This is what the driver holds on a handbrake lever. Sizes run from the lever's pivot: x along the lever, y up.

The steel lever is a channel, open below, 18 mm wide with 4 mm outer corners. Its top is at y = 41 as far as x = 298.5; two side cheeks go on to x = 331. Its lower edges rise from y = 11.5 at x = 211 to y = 14 at x = 331, and carry saw teeth 1.2 mm deep at x = 222 and 272.

A thumb button, 26 mm high and 18 mm wide, is centred at y = 26.5. Its cap is 15.5 mm long, and the cap's rim moves from x = 337.5 to 331 when pressed. The button must never stick, even under a hard pull.

The hand lifts with up to 400 N. The piece goes on over the button, and must not creep or twist. Cabin use; 30,000 a year.

A soft grip can hold itself, so no screw or glue is needed. It is moulded in TPE with a socket 0.5 mm tighter than the channel across its width. The saw teeth bite into it and resist it sliding off.

The grip runs from x = 211 to 341, room for a whole hand, and is 28 mm wide with 6.5 mm edges. Two hollows in the underside place the fingers. A channel along the socket's floor thins the thick underside.

Around the button the end opens into a mouth of 31 × 21.4 mm. That leaves at least 1.5 mm all round, so a squeezed grip has some way to go before it touches the cap. When the button is fully pressed, 5.5 mm of it still stands out, so the thumb does not meet the grip first.

The mould parts on the grip's middle plane, and a core slides in from each end to form socket and mouth.

The part in CadQuery (millimetres):

```python
"""Grip."""

import cadquery as cq

SHEET, BEND_R = 2, 2  # folded and pressed sheet, and its inner radius
ARM_W = 18
SPINE_Y = 41
ARM_IN = ARM_W / 2 - SHEET
WALL_END = 331
BELLY = [(WALL_END, 14), (211, 11.5), (72, -5.5), (58, -4)]
BUTTON_Y = 26.5
GRIP_FROM, GRIP_STEP, GRIP_TOP, GRIP_W, GRIP_R = 211, 10, 46.5, 28, 6.5
GRIP_UNDER = [2.5, 2.5, 4.5, 6.5, 7.5, 6.5, 4.5, 4.5, 6, 9, 10.5, 9.5, 6.5, 5]  # two finger hollows
GRIP_TO = GRIP_FROM + GRIP_STEP * (len(GRIP_UNDER) - 1)
MOUTH = (31, 21.4, 6.5)  # of the grip, 1.5 clear of the button at least: height, width, corner


def grip_body():
    half, crown = GRIP_W / 2, 0.8
    sections = []
    for k, under in enumerate(GRIP_UNDER):
        section = (
            cq.Sketch()
            .arc((GRIP_TOP - crown, -half), (GRIP_TOP, 0), (GRIP_TOP - crown, half))
            .segment((GRIP_TOP - crown, half), (under + crown, half))
            .arc((under + crown, half), (under, 0), (under + crown, -half))
            .segment((under + crown, -half), (GRIP_TOP - crown, -half))
            .assemble()
            .vertices()
            .fillet(GRIP_R)
            .reset()
            .wires()
            .val()
        )
        plane = cq.Plane.YZ((GRIP_FROM + k * GRIP_STEP, 0, 0))
        sections.append(section.moved(plane.location))
    body = cq.Workplane(obj=cq.Solid.makeLoft(sections))
    return body.faces("<X or >X").edges().fillet(2.8)


def grip_socket():
    # the room for the arm, a little tight on it, and a channel that thins the grip's underside
    half, top, corner = ARM_W / 2 - 0.25, SPINE_Y - 0.25, BEND_R + SHEET
    sections = []
    for x, under, channel in ((GRIP_FROM, BELLY[1][1] + 0.25, 3.2), (WALL_END, BELLY[0][1] + 0.5, 0.6)):
        side = [(under - channel, ARM_IN - 1.5), (under, ARM_IN), (under, half), (top, half)]
        outline = [*side, *[(y, -z) for y, z in side[::-1]], side[0]]
        section = cq.Sketch().polygon(outline).vertices(">X").fillet(corner)
        sections.append(section.moved(cq.Location((0, 0, x))))
    return cq.Workplane("YZ").placeSketch(*sections).loft()


def grip_mouth():
    height, width, corner = MOUTH
    section = cq.Sketch().rect(height, width).vertices().fillet(corner)
    return (
        cq.Workplane(cq.Plane((GRIP_TO, BUTTON_Y - 0.5, 0), (0, 1, 0), (-1, 0, 0)))
        .placeSketch(section)
        .extrude(GRIP_TO - WALL_END, taper=1)
    )


result = grip_body().cut(grip_socket()).cut(grip_mouth())
```
